The front half of a toy robot's chest has to show a turning wheel 39 mm across, centred at z 89.5 and reaching forward to y −26.8, and keep fingers off it. With x from the middle, y rearward from the seam with the rear half and z up from the ground, it stands on a deck at z 64 under two hooks (x ±12.45 to ±17.25, from y −18, lips 1.7 mm above the deck), lets arm stubs 14 mm across turn at z 103.5 between x ±31.6 and ±34.6, and carries the head's side walls at x ±20, z 124.4, where a leaning child presses with 50 N. The column that bears the wheel, 16 mm wide and reaching forward to y −15, passes up through the part's floor and neck; the neck, x ±14, also holds the head's floor, 1.6 mm thick with its underside at z 124.4. Four 8 mm tapping screws, 2.3 mm thick, come from behind at x ±15.5, z 112.5 and x ±16, z 74, their heads seated at y −10.5; 100,000 a year.

Clear ABS shows the wheel and stands knocks. The shell is moulded in polished steel, drawn forward from the seam, with 1.6 mm walls.

A raised window brings the front out to y −35, well clear of the wheel. Each shoulder hole is half of a 14.3 mm circle, open at the seam, so the arm is laid in before the rear half closes. Slots in the waist's floor slide round the hooks, whose lips then hold the floor down.

Beside the neck, two rails 1.6 mm thick at the seam and 17 mm long take the head's walls. By their drafts the rails' tops fall forward by 0.6° and the walls' undersides rise by 1°, so they touch at the seam and stand 0.5 mm apart at the rails' front ends. ABS yields at about 40 MPa, so even with all 50 N on this half they bed in over no more than 50 / (2 × 1.6 × 40) = 0.4 mm of each rail's length, and by 0.01 mm: a mark, but no harm.

Four bosses, 4.6 mm across, stop at y −12. The screws pass 1.5 mm of the rear half and bite 6.5 mm here. Ribs tie the bosses to the wall.

The model, in CadQuery:

```python
"""Torso front."""

import math
import cadquery as cq

CLEAR_WALL = 1.6
DRAFT, RIB_DRAFT, SHELL_DRAFT = 1, 0.6, 1.5
SHUT_OFF = 3  # the lean of notches and windows, where the mould's halves shut on each other
FILLET = 0.8  # inside corners between walls
SEAM_LIP = 1.4
SCREW, PILOT, BOSS = 2.3, 1.9, 4.6  # tapping screws and their bosses
DECK_Z = 64
HOOK_X = 12.4
HOOK_Y = (-18, 10)
HOOK_T = 2.5
COLUMN_X = 8
COLUMN_FRONT = 15
TORSO, TORSO_FRONT = (28.5, 29, 93.5, 3.8, 0.15), 31
CHEST_WINDOW, CHEST_FRONT = (16.5, 20.5, 93.5, 4, 0.16), 35
CHEST_BARS, CHEST_BAR_L, CHEST_BAR_W = (115.9, 118.4), 30, 1.4
WAIST_X, WAIST_FRONT = 19.5, 29.5
WAIST_FILLET = 0.6  # inside, clear of the hull's hooks
NECK_X, NECK_FRONT, NECK_LIP = 14, 19, 3
SHOULDER_Z, SOCKET_X, SOCKET_R, SOCKET_END = 103.5, 34.6, 13.2, 3
TORSO_SCREWS, TORSO_TOWER = [(x * s, z) for s in (-1, 1) for x, z in ((15.5, 112.5), (16, 74))], 12
HEAD_LOW = 124.4
THROAT_X = 21
STUB_R = 7
FAR = 300


def slope(degrees):
    return math.tan(math.radians(degrees))


def prism(u0, u1, v0, v1, plane, start, end, draft):
    """A rectangle extruded along the plane's normal; by the draft it narrows from start to end."""
    width, height = abs(u1 - u0), abs(v1 - v0)
    less = 2 * abs(end - start) * slope(draft)
    return (
        cq.Workplane(plane)
        .workplane(offset=start)
        .center((u0 + u1) / 2, (v0 + v1) / 2)
        .rect(width, height)
        .workplane(offset=end - start)
        .rect(width - less, height - less)
        .loft(ruled=True)
    )


def oval(outline, y, less=0.0):
    """A full oval across Y."""
    a, b, middle, full, flare = outline
    points = []
    for k in range(32):
        angle = math.radians(k * 360 / 32 - 90)
        c, s = math.cos(angle), math.sin(angle)
        reach = (abs(c) ** full + abs(s) ** full) ** (-1 / full)
        points.append(cq.Vector((a - less) * c * reach * (1 + flare * s * reach), y, middle + (b - less) * s * reach))
    return cq.Wire.assembleEdges([cq.Edge.makeSpline(points, periodic=True, parameters=list(range(33)))])


def cushion(outline, start, end, shoulder, wall=0.0, past=0.0):
    """A body that rises along -Y from an oval at start and rounds off by shoulder to a flat at end; with wall, the room inside it, which is rounded at the flat where it runs past the seam."""
    depth = start - end - wall
    heights = [(depth + past) * k / 11 - past for k in range(12)]
    ovals = [oval(outline, start - h, wall + h * slope(SHELL_DRAFT) + shoulder * (h / depth) ** 5) for h in heights]
    body = cq.Workplane(obj=cq.Solid.makeLoft(ovals))
    return body.faces("<Y").edges().fillet(FILLET) if past else body


def pilot(x, y, z, depth):
    """The cored hole for a tapping screw, with its lead-in."""
    return (
        cq.Workplane("XY", origin=(x, y, z))
        .polyline([
            (0, 0),
            (SCREW / 2 + 0.1, 0),
            (PILOT / 2, -0.5),
            (PILOT / 2 - (depth - 0.5) * slope(RIB_DRAFT), -depth),
            (0, -depth),
        ])
        .close()
        .revolve(360, (0, 0), (0, 1))
    )


NECK_TOP = HEAD_LOW + CLEAR_WALL + NECK_LIP


def side_sockets(z, radius, inner, end, wall):
    """A round socket on each side; its end has draft both ways from the seam."""
    r, tip, low = radius - wall, end - wall, end - wall - 20 * slope(RIB_DRAFT)
    ends = (
        cq.Workplane("XY")
        .polyline([(-low, -20), (low, -20), (tip, 0), (low, 20), (-low, 20), (-tip, 0)])
        .close()
        .extrude(FAR)
    )
    return [
        cq.Workplane("XZ", origin=(0, 0, z))
        .polyline([(s * inner, 0), (s * inner, r), (s * (tip - 0.5), r), (s * (tip + 0.5), r - 1), (s * (tip + 0.5), 0)])
        .close()
        .revolve(360, (0, 0), (1, 0))
        .intersect(ends)
        for s in (-1, 1)
    ]


def coved(room, radius=FILLET):
    """A box-shaped room in a shell, rounded everywhere but at the seam."""
    return room.edges("not >Y").fillet(radius)


def torso_bodies(wall=0.0, past=0.0):
    def slab(half, z0, z1, depth):
        by = wall - past * slope(DRAFT)
        return prism(-half + by, half - by, z0 + by, z1 - by, "XZ", -past, depth - wall, DRAFT)

    bodies = [cushion(TORSO, 0, -TORSO_FRONT, 4.5, wall, past)]
    waist, neck = slab(WAIST_X, DECK_Z, DECK_Z + 16, WAIST_FRONT), slab(NECK_X, 112, NECK_TOP, NECK_FRONT)
    bodies += [coved(waist, WAIST_FILLET), coved(neck)] if past else [waist, neck]
    bodies += side_sockets(SHOULDER_Z, SOCKET_R, 20, SOCKET_X - wall * (SOCKET_END / CLEAR_WALL - 1), wall)
    bodies.append(cushion(CHEST_WINDOW, -TORSO_FRONT + 4, -CHEST_FRONT, 3, wall))
    return bodies


def seam_notch(x0, x1, z0, z1, depth):
    """A notch that has this outline at its bottom and opens towards the seam."""
    return prism(x0, x1, z0, z1, "XZ", depth, -3, -SHUT_OFF)


def torso_openings():
    """Notches in the seam: for the arms' stubs, the column and the hull's hooks."""
    cuts = [
        cq.Workplane("YZ", origin=(s * (SOCKET_X - 4), 0, SHOULDER_Z)).circle(STUB_R + 0.15).extrude(s * 8)
        for s in (-1, 1)
    ]
    depth = COLUMN_FRONT + 0.2
    half = COLUMN_X + 0.2 - depth * slope(DRAFT)
    for z0, z1 in ((DECK_Z - 2, DECK_Z + 3), (HEAD_LOW, NECK_TOP + 2)):
        cuts.append(seam_notch(-half, half, z0, z1, depth))
    reach = -HOOK_Y[0] + 0.2
    return cuts + [
        seam_notch(s * (HOOK_X - 0.15), s * (HOOK_X + HOOK_T + 0.15), DECK_Z - 2, DECK_Z + 3, reach) for s in (-1, 1)
    ]


def seam_lips(outline, x, low, high):
    """The room for the rear shell's tongue, from x outward on both sides."""
    play = 0.2
    plug = cq.Solid.extrudeLinear(oval(outline, 0, 1 - play / 2), [], cq.Vector(0, -SEAM_LIP - play, 0))
    zones = (
        cq.Workplane("XY", origin=(0, 0, (low + high) / 2))
        .pushPoints([(s * (x - play + FAR / 2), 0) for s in (-1, 1)])
        .box(FAR, 10, high - low + 2 * play)
    )
    return cq.Workplane(obj=plug).intersect(zones)


def screw_post(x, z, past, body):
    """A boss in a front shell; it stops short of the seam, in the socket of its tower."""
    length = 45 - past
    post = cq.Solid.makeCone(
        BOSS / 2 + length * slope(RIB_DRAFT), BOSS / 2, length, cq.Vector(x, -45, z), cq.Vector(0, 1, 0)
    )
    return cq.Workplane(obj=post).intersect(body)


def wall_tie(x, z, tip, root, body):
    """A rib from a boss outward, into the body's wall."""
    plane = cq.Plane(origin=(x, 0, z), xDir=(x, 0, z - body.val().Center().z), normal=(0, 1, 0))
    return prism(2, 12, -0.7, 0.7, plane, tip, root, -RIB_DRAFT).intersect(body)


def make_torso_front():
    middle, waist, *_ = torso_bodies(CLEAR_WALL / 2)
    core = middle.union(waist)

    first, *others = torso_bodies()
    half = first
    for body in others:
        half = half.union(body)
    half = half.cut(cq.Workplane("XZ").rect(2 * FAR, 2 * FAR).extrude(-FAR))

    depth = NECK_FRONT - 2
    for s in (-1, 1):
        for low, high in ((HEAD_LOW - 4.4, HEAD_LOW - 0.2), (HEAD_LOW + CLEAR_WALL + 0.15, NECK_TOP - 0.05)):  # a shoulder and a lip that hold the head
            half = half.union(prism(s * (NECK_X - 1.5), s * (NECK_X + NECK_LIP), low, high, "XZ", 0, depth, DRAFT))
        half = half.union(prism(s * (THROAT_X - CLEAR_WALL), s * THROAT_X, HEAD_LOW - 5.4, HEAD_LOW, "XZ", 0, depth, RIB_DRAFT))  # rails that the head's walls stand on

    # two bars over the chest's window
    raised = cushion(TORSO, -0.8, -TORSO_FRONT - 0.8, 4.5)
    bars = (
        cq.Workplane("XZ")
        .workplane(offset=TORSO_FRONT - 8)
        .pushPoints([(0, z) for z in CHEST_BARS])
        .slot2D(CHEST_BAR_L + 0.2, CHEST_BAR_W + 0.2)
        .extrude(9, taper=DRAFT)
    )
    half = half.union(bars.intersect(raised))

    half = half.cut(seam_lips(TORSO, 20, 81, 89))
    for room in torso_bodies(CLEAR_WALL, 3) + torso_openings():
        half = half.cut(room)

    for x, z in TORSO_SCREWS:
        half = half.union(screw_post(x, z, TORSO_TOWER, core))
    # the roots of the upper bosses
    reach = BOSS / 2 + 0.5
    left, right = [
        cq.selectors.BoxSelector(
            (x - reach, -TORSO_FRONT + 1, z - reach), (x + reach, -20, z + reach), boundingbox=True
        )
        for x, z in TORSO_SCREWS
        if z > SHOULDER_Z
    ]
    half = half.edges(left + right).fillet(FILLET)

    for x, z in TORSO_SCREWS:
        half = half.union(wall_tie(x, z, -TORSO_TOWER - 1.3, -35, core))
    for x, z in TORSO_SCREWS:
        half = half.cut(pilot(x, -TORSO_TOWER, z, 16.5))
    return half


result = make_torso_front()
```
